Each axis of a camera stabiliser has a frameless motor on a hollow shaft. A sleeve is wanted that carries the magnet ring on that shaft and holds the two bearings apart. Three go into each product, 15,000 a year.

- Shaft: 17.01 mm.
- Bearings: facing inner rings 24 mm apart, 19.9 mm outside. The outer rings stand still and start just beyond that, so they must not be touched.
- Magnet ring: bore 26 mm, 18 mm long, from 3 to 21 mm above the lower bearing's face, pushed on from below.
- Above the magnet ring, windings begin at 37.6 mm diameter.
- The magnet ring turns inside a stator with 0.6 mm of air all round, so it must run true.
- Torque: 0.62 N m at most, reversing constantly.

Running true decides the process. With 0.6 mm of air round the magnets, the bore and the magnet seat must share one axis, so both are turned in one chucking, from 6061-T6 bar.

The bore is 17.04 mm and the seat 25.96 mm, which leaves a few hundredths for adhesive on both. Glue is ample: 0.62 N m over the 24 mm long bore is a shear of about 0.06 MPa. It also has no play when the torque reverses.

A shoulder 29 mm across stops the magnet ring at 21 mm and stays well inside the windings. Both ends are turned down to 19.4 mm, so the sleeve presses only on the inner rings and clears the outer ones. Its length of 24 mm sets the bearings' distance without a separate spacer.

The part in CadQuery (millimetres):

```python
"""Rotor hub. Carries the magnets, and spaces the bearings' inner rings. Its lower end, on the lower bearing's face, lies at z = 11."""

import cadquery as cq

DRIVE_BEARINGS_Z = (6, 35)

SHIELD_Z = DRIVE_BEARINGS_Z[1]
ROTOR_HUB = [(8.52, 11), (9.7, 11), (9.7, 12), (12.5, 13.5), (12.98, 14), (12.98, 32), (14.5, 32), (14.5, 33), (9.7, 34), (9.7, SHIELD_Z), (8.52, SHIELD_Z)]

result = cq.Workplane("XZ").polyline(ROTOR_HUB).close().revolve(360, (0, 0), (0, 1))
```
